Crew climb onto our tracked carrier over its front fenders, which slope at 19° and are often wet or muddy. I need a grip piece that stops a boot sliding down the slope.

The fender is flat 10 mm structural steel. Take the middle of the tread area as datum: the flat is clear for 270 mm up and down the slope from there, and 325 mm wide between cab wall and fender edge. Two pieces stand side by side under each boot, 80 mm apart between centres.

A climber in full kit weighs 120 kg and may put all of it on one piece. Mud must not pack level with the gripping edge. We need 48 a year.

The boot wants to slide along the slope, so the gripping edges must lie across it. I stand a strip on edge, running up the slope, and cut teeth in its top.

It is laser-cut from 8 mm S355, which welds straight to the fender. The teeth come with the outline and cost no second operation. The bar is 470 mm long with ten teeth at 47 mm pitch, so a 300 mm boot always covers about six.

The tips stand just under 20 mm above the fender and the roots 12 mm. Mud can drop off both sides of the thin bar before it fills the teeth. A 4 mm radius on each tip still bites a sole but is kinder to a knee or a hand. The 1.2 kN of a climber goes straight down through the 8 mm web, so strength does not set the thickness.

The part in build123d (millimetres):

```python
"""Step bar. Serrated, and welded on edge to the fender."""

import math
from build123d import *

SKIRT_T = 8
STEP_BAR_L = 470
STEP_BAR_H = (12, 20)
STEP_TEETH = 10


def rounded(corners):
    """A closed outline through corners (u, v), or (u, v, radius) where the corner is rounded."""
    runs = []
    for before, here, after in zip([corners[-1], *corners[:-1]], corners, [*corners[1:], corners[0]]):
        at = Vector(*here[:2])
        back, on = ((Vector(*p[:2]) - at).normalized() for p in (before, after))
        radius, half = (*here, 0)[2], math.radians(back.get_angle(on) / 2)
        cut = radius / math.tan(half)
        runs.append((at + back * cut, at + (back + on).normalized() * (radius / math.sin(half) - radius), at + on * cut))
    edges = []
    for (start, middle, end), (following, _, _) in zip(runs, [*runs[1:], runs[0]]):
        if (end - start).length > 1e-6:
            edges.append(Edge.make_three_point_arc(start, middle, end))
        if (following - end).length > 1e-6:
            edges.append(Edge.make_line(end, following))
    face = Face(Wire(edges))
    return face if face.normal_at().Z > 0 else -face


pitch, (root, tip) = STEP_BAR_L / STEP_TEETH, STEP_BAR_H
teeth = [(STEP_BAR_L / 2 - k * pitch / 2, tip, 4) if k % 2 else (STEP_BAR_L / 2 - k * pitch / 2, root) for k in range(2 * STEP_TEETH + 1)]
with BuildPart() as bar:
    with BuildSketch(Plane.XZ):
        add(rounded([(-STEP_BAR_L / 2, 0), (STEP_BAR_L / 2, 0), *teeth]))
    extrude(amount=SKIRT_T / 2, both=True)

result = bar.part
```
